Shielded cables lie on a flat metal shelf with their braid folded back over the jacket. One part presses two neighbouring cables onto the shelf, so that both braids make contact.

- Cables: 5 to 7.5 mm over the braid, in any mix. They are tied down 15.75 mm apart and can shift outward by a millimetre or two.
- An M3 thumb screw stands midway between them and threads into the shelf. Its collar is 6 mm across. Fingers bring 150 N at most.
- The next such part is 31.5 mm away along the row. Along the cables there is 14 mm of room.
- It must not take a set, since cables are sometimes changed.
- Dry rooms, no rust.
- 240,000 a year.

Two cables of different thickness under one screw call for a rocker. It has an arch on each side, 4 mm high inside. That is lower than the thinnest cable, so the clamp always rides on the braids and not on the shelf. The 3.4 mm hole lets it tilt: 5 mm beside 7.5 mm makes about 8° over the 18 mm between the arches.

The weakest section is beside the hole, 6.6 x 0.8 mm. With 75 N on each arch and a lever of about 7.5 mm it sees 560 / 0.70 = 800 MPa. Mild steel would stay bent, so I use C45, hardened to 44 HRC after bending, then zinc-plated and baked. A progressive die makes the blank.

It is 10 mm wide along the cables and about 27 mm long, which leaves 4 mm to the next one. The arches' sides slope at 60° and centre the cables.

CAD program (CadQuery, mm):

```python
"""Screen clamp."""

from math import cos, radians, sin, tan
import cadquery as cq

M3_HOLE = 3.4
CLAMP_T = 0.8
CLAMP_W = 10
CLAMP_R = 1.2
ARCH_X, ARCH_TOP, ARCH_H, ARCH_R, ARCH_SLOPE, ARCH_END = 9, 5.2, 4, 3.2, 60, 1.4

angle = radians(ARCH_SLOPE)
top, slope = ARCH_H + CLAMP_T / 2, tan(angle)
inner, outer = ARCH_X - ARCH_TOP / 2, ARCH_X + ARCH_TOP / 2
bend = inner - ARCH_H / slope
end = outer + (top - ARCH_END) / slope

# Offsets from the middle line to the sheet's faces, at the bends and at the end
miter = CLAMP_T / 2 * tan(angle / 2)
end_dx, end_dz = CLAMP_T / 2 * sin(angle), CLAMP_T / 2 * cos(angle)

# Bends of the right arch, from the screw outward: x, z, radius
upper = [
    (bend - miter, CLAMP_T, CLAMP_R),
    (inner - miter, ARCH_H + CLAMP_T, ARCH_R + CLAMP_T),
    (outer + miter, ARCH_H + CLAMP_T, ARCH_R + CLAMP_T),
]
lower = [
    (bend + miter, 0, CLAMP_R + CLAMP_T),
    (inner + miter, ARCH_H, ARCH_R),
    (outer - miter, ARCH_H, ARCH_R),
]

outline = (
    [(0, 0), (0, CLAMP_T)]
    + [(x, z) for x, z, _ in upper]
    + [(end + end_dx, ARCH_END + end_dz), (end - end_dx, ARCH_END - end_dz)]
    + [(x, z) for x, z, _ in reversed(lower)]
)
arch = cq.Workplane("XZ").polyline(outline).close().extrude(CLAMP_W / 2, both=True)
for x, z, r in upper + lower:
    arch = arch.edges(cq.selectors.NearestToPointSelector((x, 0, z))).fillet(r)

screw_hole = cq.Workplane("XY").circle(M3_HOLE / 2).extrude(CLAMP_T)
clamp = arch.mirror("YZ", union=True).cut(screw_hole)

result = clamp
```
